Picking up dust and hair from floors and rugs is the job of this sleeve, the working surface of a robot vacuum's front roller. It goes on a plastic tube 18 mm in diameter and 169 mm long, whose axis runs 15 mm above the floor at 1,200 rpm and passes on up to 0.15 N m. The roller's underside sweeps rearward. A second roller, whose sleeve is moulded to 29.6 mm in diameter and stretched on in the same way, turns the other way 30 mm behind, so that dirt rises between the two; the housing's roof has a radius of 16.2 mm, the floor opening is 169.8 mm long with its middle 1.5 mm to the left of the tube's, and the air leaves through a throat 60 mm wide in the middle. Owners cut and pull hair off it, and one per robot makes 300,000 a year.

Dirt has to travel from the full width to a 60 mm throat, so the vanes form a V: six on each half, twisted by 50° toward the middle. A V gathers dirt only if its ends run ahead of its middle. With the program's z to the robot's right, they do. On a sleeve put on the other way round, the middle would run ahead and drive dirt outward, so a sunk dot, 2 mm wide and 0.3 mm deep, marks the end that lies on the right.

The vanes are moulded to 29.2 mm in diameter, because the tube widens the bore, and as rubber keeps its volume, the body's radius grows from 12 mm to √(12² + 9² − 8.75²) = 12.2 mm. The tips move out with it by 0.2 mm, to 29.6 mm in diameter, which with the axis at 15 mm leaves 0.2 mm to a hard floor. Moulded to 29.6 mm, they would stand at 30.0 mm and leave nothing. The other roller's sleeve does stand at 30.0 mm, which would leave 0.2 mm between the two and hold these vanes 0.2 mm off a hard floor. I ask its designer to mould its vanes to 29.2 mm as well: the gap between the rollers is then 0.4 mm, and the floating head sinks until the vanes of both touch the floor.

I mould it in EPDM round a mandrel. Vanes about 1.6 mm thick where they leave the body and 1.2 mm at the tip flex over grit and strip from the mould without slides of their own. Smooth rubber also gives hair less to hold on to than bristles.

The body tapers from 24 mm at the ends to 21.5 mm in the middle, so the space between the vanes is deepest where the dirt gathers. The length of 166 mm leaves 1.9 mm to each end of the opening, with the sleeve flush with the tube's left end.

The bore is 17.5 mm, so the tube stretches it by 3 %. That grip must hold 0.15 / 0.009 = 17 N at the tube's surface, which is to be tested.

The part in FreeCAD (millimetres):

```python
"""Front sheath. The origin is its middle; z runs along its axis to the robot's right."""

import FreeCAD as App
import Part
from FreeCAD import Vector

SIDES = (1, -1)  # right, left
ROLLER_D = 29.2  # as moulded; 29.6 on the tube
CORE_D = 18
VANES = 6
VANE_TWIST = -50  # the ends of each V run ahead of its middle
SHEATH_L = 166

ORIGIN = Vector(0, 0, 0)
Z = Vector(0, 0, 1)

SHEATH_BORE = CORE_D - 0.5
end_d = 24
waist_d = 21.5
twist = VANE_TWIST

half = SHEATH_L / 2
vane = Part.makePolygon([
    Vector(9.6, -0.9, 0),
    Vector(ROLLER_D / 2, -0.6, 0),
    Vector(ROLLER_D / 2, 0.6, 0),
    Vector(9.6, 0.9, 0),
    Vector(9.6, -0.9, 0),
])


def make_vane(s, angle):
    """Half of a V, from the middle of the sheath to the end on side s."""
    sections = []
    for k in range(5):
        section = vane.rotated(ORIGIN, Z, angle + twist * (k / 4 - 0.5) + 30)
        sections.append(section.translated(Vector(0, 0, s * (half - 1) * k / 4)))
    return Part.makeLoft(sections, True, False, False, 8)


p = Part.makeCone(end_d / 2, waist_d / 2, half, Vector(0, 0, -half))
p = p.fuse(Part.makeCone(waist_d / 2, end_d / 2, half))
p = p.cut(Part.makeCylinder(SHEATH_BORE / 2, SHEATH_L + 2, Vector(0, 0, -half - 1)))
p = p.rotated(ORIGIN, Z, 77)
for s in SIDES:
    p = p.fuse([make_vane(s, k * 360 / VANES) for k in range(VANES)])
# the sunk dot that marks the right end
p = p.cut(Part.makeCylinder(1, 1.3, Vector(10.4, 0, half - 0.3)))

result = p
Part.show(result)
```
